The inlet tee of a vacuum pump has a level tube for the chamber and a flange that bolts to the pump. This piece is the upright between them, and all the gas passes through it.

Heights are from the flange's sealing face.

- Flange, 304L: a socket 50.1 mm across with its floor at 5 mm; below that its bore is 47 mm.
- Level tube, 304L: 50 mm outside, 1.5 mm wall, axis at 88 mm, crossing the upright's axis squarely. It has a 46 mm opening underneath.
- Load: a 5 kg chamber hangs 190 mm to one side, which bends the upright with 5 x 9.81 x 0.19 = 9.3 N·m.
- Inside, below 1e-7 mbar; outside, room air. Both joints must be permanent and leak-tight.
- We can TIG weld in house.
- Quantity: 500 a year, no dedicated tools.

A length of standard tube does this job. I take 50 x 1.5 mm in 304L, the level tube's own size and grade. Equal walls heat alike under the torch, and the 47 mm inside runs flush into the flange's bore.

Strength doesn't set the wall: the tube's section modulus is 2,690 mm³, so 9.3 N·m gives about 3.5 MPa.

The foot is sawn square, to stand on the socket's floor. The top is coped to a 50 mm saddle that fits under the level tube and surrounds its 46 mm opening.

With two tubes of equal diameter, a full saddle would rise to the level tube's axis, 83 mm above the foot, and its two ears would thin to nothing. Such edges burn away in welding. So the tube is 77 mm long, 6 mm short of that axis, and the ears end in tips about 0.7 mm thick.

It is cleaned for vacuum after welding.

The part in CadQuery (millimetres):

```python
"""Tee neck. z = 0 is its foot, 5 mm above the flange's sealing face."""

import cadquery as cq

TUBE_D = 50
TUBE_WALL = 1.5
TEE_H = 88
NECK_Z = 5
NECK_EAR = 6

neck = (
    cq.Workplane("XY")
    .circle(TUBE_D / 2)
    .circle(TUBE_D / 2 - TUBE_WALL)
    .extrude(TEE_H - NECK_Z - NECK_EAR)
)

bore = (
    cq.Workplane("YZ", origin=(0, 0, TEE_H - NECK_Z))
    .circle(TUBE_D / 2)
    .extrude(TUBE_D, both=True)
)

result = neck.cut(bore)
```
